Each rotor of a toy quadcopter is driven through one pair of spur gears; this is the large one. Heights are from the body's joint, on the rotor's axis.
- Ratio 7:1 from a nylon pinion: 8 teeth, module 0.4, 20 degrees, profile shift +0.5, axis 12.8 mm away, teeth from −9.3 to −5.9 mm.
- Shaft: a 2.15 mm knurl from −9.3 to −6.7 mm, above a head of 3.2 mm diameter. The gear goes on from the shaft's top end.
- A bronze bush of 4 mm outside diameter has its lower face at −6.0 mm. The gear carries the rotor's lift of 0.55 N into it, with 0.5 mm of end float.
- The motor's socket reaches down to −6.1 mm over the mesh.
- Peak torque 7.9 mN m, at up to 4,840 rpm, with no oil but what the bush gives off.
- 400,000 a year.

Running dry against nylon and bronze calls for acetal, moulded with all teeth in one half of the mould.

Seven times 8 is 56 teeth. The axes stand at the standard distance for 64 teeth, so the pinion's +0.5 shift is answered with −0.5 here. The teeth are thinned by 0.1 mm for backlash. They carry 7.9 / 11.2 = 0.7 N. On a 2 mm face that is about 3 MPa at the root, so strength doesn't decide the width. The teeth stay inside the pinion's length at both ends, and clear the motor's socket by 0.8 mm at rest and 0.3 mm in flight.

The 3.8 mm hub ends at −6.5 mm and is the thrust face. Its 2.05 mm bore presses on the knurl by 0.1 mm, and the shaft's head stops it below. A 0.9 mm web with six holes keeps the gear light.

The gate sits on a 6.2 mm shoulder under the web, so its scar stays away from both thrust face and teeth.

The model, in CadQuery:

```python
"""Main gear."""

import math
import cadquery as cq

MODULE = 0.4
GEAR_TEETH = 56
SHIFT = 0.5
BACKLASH = 0.1
GEAR_Z = (-8.9, -6.9)
GEAR_HUB_Z = (-9.3, -6.5)
GEAR_HUB_D = 3.8
GEAR_SHOULDER = 6.2  # under the web: it takes the gate, away from the thrust face
KNURL_D = 2.15
KNURL_PRESS = 0.1  # of gear and pinion on their knurls


def polar(r, degrees):
    return r * math.cos(math.radians(degrees)), r * math.sin(math.radians(degrees))


def turned(*profile):
    """A body of revolution about z from its (radius, height) corners."""
    return cq.Workplane("XZ").polyline(profile).close().revolve(360, (0, 0), (0, 1))


def teeth(count, shift, thinner, tip, z):
    """The outline of an involute spur wheel at height z, with a tooth on +x."""
    pitch, angle = MODULE * count / 2, math.radians(20)
    base, root = pitch * math.cos(angle), pitch - MODULE * (1.25 - shift)
    involute = lambda r: math.tan(a := math.acos(min(base / r, 1))) - a
    half = lambda r: math.degrees((MODULE * (math.pi / 2 + 2 * shift * math.tan(angle)) - thinner) / (2 * pitch) + involute(pitch) - involute(r))
    start = max(base, root)
    middle = (start + tip) / 2
    wheel = cq.Workplane("XY", origin=(0, 0, z)).moveTo(*polar(root, -half(start)))
    for k in range(count):
        at = 360 * k / count
        if k > 0:
            wheel = wheel.lineTo(*polar(root, at - half(start)))
        if root < base:
            wheel = wheel.lineTo(*polar(base, at - half(base)))
        wheel = (
            wheel.threePointArc(polar(middle, at - half(middle)), polar(tip, at - half(tip)))
            .lineTo(*polar(tip, at + half(tip)))
            .threePointArc(polar(middle, at + half(middle)), polar(start, at + half(start)))
        )
        if root < base:
            wheel = wheel.lineTo(*polar(root, at + half(base)))
    return wheel.close()


GEAR_RIM, GEAR_WEB, GEAR_HOLES = 9.4, 0.9, (6, 6.3, 4.8)  # rim's inner radius; holes: count, radius of their circle, diameter

low, high = GEAR_Z
count, circle, d = GEAR_HOLES
bore = (KNURL_D - KNURL_PRESS) / 2

rim = (
    teeth(GEAR_TEETH, -SHIFT, BACKLASH, MODULE * (GEAR_TEETH / 2 + 1 - SHIFT), low)
    .moveTo(0, 0)
    .circle(GEAR_RIM)
    .extrude(high - low)
    .rotate((0, 0, 0), (0, 0, 1), 180 / GEAR_TEETH)
)
web = (
    cq.Workplane("XY", origin=(0, 0, (low + high - GEAR_WEB) / 2))
    .circle(GEAR_RIM + 0.2)
    .polarArray(circle, 0, 360, count)
    .circle(d / 2)
    .extrude(GEAR_WEB)
)
bottom = cq.Workplane("XY", origin=(0, 0, GEAR_HUB_Z[0]))
hub = bottom.circle(GEAR_HUB_D / 2).extrude(GEAR_HUB_Z[1] - GEAR_HUB_Z[0])
shoulder = bottom.circle(GEAR_SHOULDER / 2).extrude((low + high) / 2 - GEAR_HUB_Z[0], combine=False)

gear = (
    rim.union(web)
    .union(shoulder)
    .union(hub)
    .cut(turned((0, GEAR_HUB_Z[0]), (bore + 0.25, GEAR_HUB_Z[0]), (bore, GEAR_HUB_Z[0] + 0.3), (bore, GEAR_HUB_Z[1]), (0, GEAR_HUB_Z[1])))
)

result = gear
```
